Background: a cone spring presses this ring against a steel plate that turns with a damper's hub. The ring itself must turn with the drive plate. Heights count up from the rubbing face.

- Rubbing plate: 188 mm across, with windows reaching out to radius 88.2.
- Drive plate: 3 mm thick, underside at 6.2 mm, with six slots 14.2 mm wide and 4.6 mm deep radially, centred on radius 87.3, every 60°.
- Cone spring: 179 mm bore, 192 mm outside. Its inner edge rests on the ring, 1.3 mm below the drive plate, and the ring must centre it.
- Force 350 to 650 N; twist through 22°.
- The drive plate and ring may move 1.4 mm apart by wear and must stay keyed.
- Dry, -30 to 120 °C, 8,000 hours.
- Quantity: 20,000 a year.

Ring, keys and spring guide can be one injection moulding. PA6-GF30 runs dry on steel and is stiff enough for the lugs.

The ring is 4.9 mm high, from 176.5 to 188 mm across at the rubbing face, and narrows to 183 mm at the top. At 650 N and an assumed friction of 0.25 it gives 0.25 x 650 x 0.091 = 15 N m.

Six lugs, 14 x 3 mm at the base, rise through the drive plate and stand 1 mm above it. After 1.4 mm of wear, about 2 mm of straight lug is still in the slot.

They have 0.6° of draft, so where they enter the plate they are 13.87 mm wide, with 0.33 mm of play. That leaves room for heat and moulding scatter. The price is about 0.1° of free turn each way before friction acts. Radially the slots leave 0.8 mm a side for growth.

The lugs' outer corners centre the cone spring within about 0.5 mm. Roots are rounded and tips chamfered by 0.5 mm.

The model, in CadQuery:

```python
"""Thrust ring. z = 0 is the middle of the drive plate's thickness, so the rubbing face is at z = -7.7."""

from math import radians, tan
import cadquery as cq

PLATE_T = 3
SIDE_Z = 7.7
RING_OD = 188
RING_T = 2.2
LUGS = 6
LUG_W = 14
LUG_R = 87.3
LUG_T = 3
LUG_TOP = 2.5
THRUST_ID, THRUST_TOP_D = 176.5, 183
CONE_GAP = 1.3
MOULD_DRAFT, MOULD_EDGE = 0.6, 0.5
RING_Z, THRUST_Z = SIDE_Z - RING_T, -PLATE_T / 2 - CONE_GAP

lean = (SIDE_Z + THRUST_Z) * tan(radians(MOULD_DRAFT))
ring = (
    cq.Workplane("XZ")
    .polyline([
        (THRUST_ID / 2, -SIDE_Z),
        (RING_OD / 2, -SIDE_Z),
        (RING_OD / 2, -RING_Z),
        (THRUST_TOP_D / 2, THRUST_Z),
        (THRUST_ID / 2 + lean, THRUST_Z),
    ])
    .close()
    .revolve(360, (0, 0, 0), (0, 1, 0))
)
lugs = (
    cq.Workplane("XY", origin=(0, 0, -SIDE_Z))
    .polarArray(LUG_R, 0, 360, LUGS)
    .rect(LUG_T, LUG_W)
    .extrude(SIDE_Z + LUG_TOP, taper=MOULD_DRAFT)
)

result = (
    ring.union(lugs)
    .edges()
    .filter(lambda e: e.geomType() == "LINE" and abs(e.Center().z - THRUST_Z) < 0.01)
    .fillet(MOULD_EDGE)
    .edges(">Z")
    .chamfer(MOULD_EDGE)
)
```
